- Turns with a small servo under a robot's gripper and pushes the link that closes the jaws.
- Datum: the servo's shaft, x along the lever.
- It is screwed to the servo's plastic arm with 2.2 mm thread-forming screws at x = 8 and 14. The arm's centre screw has a 4 mm head and must stay within reach.
- The link's pivot is an M3x6 screw at x = 23. It turns in the link, which lies on the servo's side, and needs its thread here.
- Stalled at 0.17 N m, the servo loads that pivot with 7.4 N across the lever and 14 N along it.
- At the arm's lowest, the mounting face is 6.7 mm above the floor, and 3 mm must stay free.
- 300 a year, indoors.

The floor leaves 3.7 mm for the lever, so it is a single flat piece, laser-cut from 3 mm acrylic.

A 5 mm hole on the shaft's axis lets the centre screw's head sink into the plate and keeps it within reach. In the 7.5 mm wide strip this hole would leave walls of 1.25 mm, so the strip widens there to a disc of 5.5 mm radius, with 3 mm all round.

Two 1.7 mm pilots take the small screws. The pivot's hole is 2.6 mm, and the M3x6 ends flush inside the sheet after passing a 3 mm link.

The weakest section is at the outer pilot. There 7.4 N at 9 mm bends the strip to 67 x 3.75 / 104 = 2.4 MPa, and the push along it adds 14 / (5.8 x 3) = 0.8 MPa. The link lies on one face, so this push acts 3 mm off the sheet's middle and also bends the lever flatwise: 14 x 3 / (5.8 x 3² / 6) = 4.8 MPa. That makes 8 MPa in all, and acrylic breaks at about 70 MPa.

CAD program (build123d, mm):

```python
"""Gripper lever."""

import math
from build123d import *

SHEET = 3
TAP_D = 2.6
HORN_HOLES = (8, 14)
HORN_PILOT = 1.7
HORN_ACCESS = 5
ROD_W = 7.5
LEVER = 23


def bearing(a, b):
    return math.degrees(math.atan2(b[1] - a[1], b[0] - a[0]))


def holes(points, d):
    with Locations(*points):
        Circle(d / 2, mode=Mode.SUBTRACT)


def slot(a, b, width, mode=Mode.SUBTRACT):
    with Locations(((a[0] + b[0]) / 2, (a[1] + b[1]) / 2)):
        SlotCenterToCenter(math.dist(a, b), width, rotation=bearing(a, b), mode=mode)


def horn_seat(pilots):
    """The way to a horn's centre screw, and the drilled pilots of its small screws."""
    Hole(HORN_ACCESS / 2)
    with Locations(*pilots):
        Hole(HORN_PILOT / 2)


ARM_PILOTS = [(r, 0) for r in HORN_HOLES]

with BuildPart() as lever:
    with BuildSketch():
        slot((0, 0), (LEVER, 0), ROD_W, Mode.ADD)
        Circle(5.5)
        holes([(LEVER, 0)], TAP_D)
    extrude(amount=SHEET)
    horn_seat(ARM_PILOTS)

result = lever.part
```
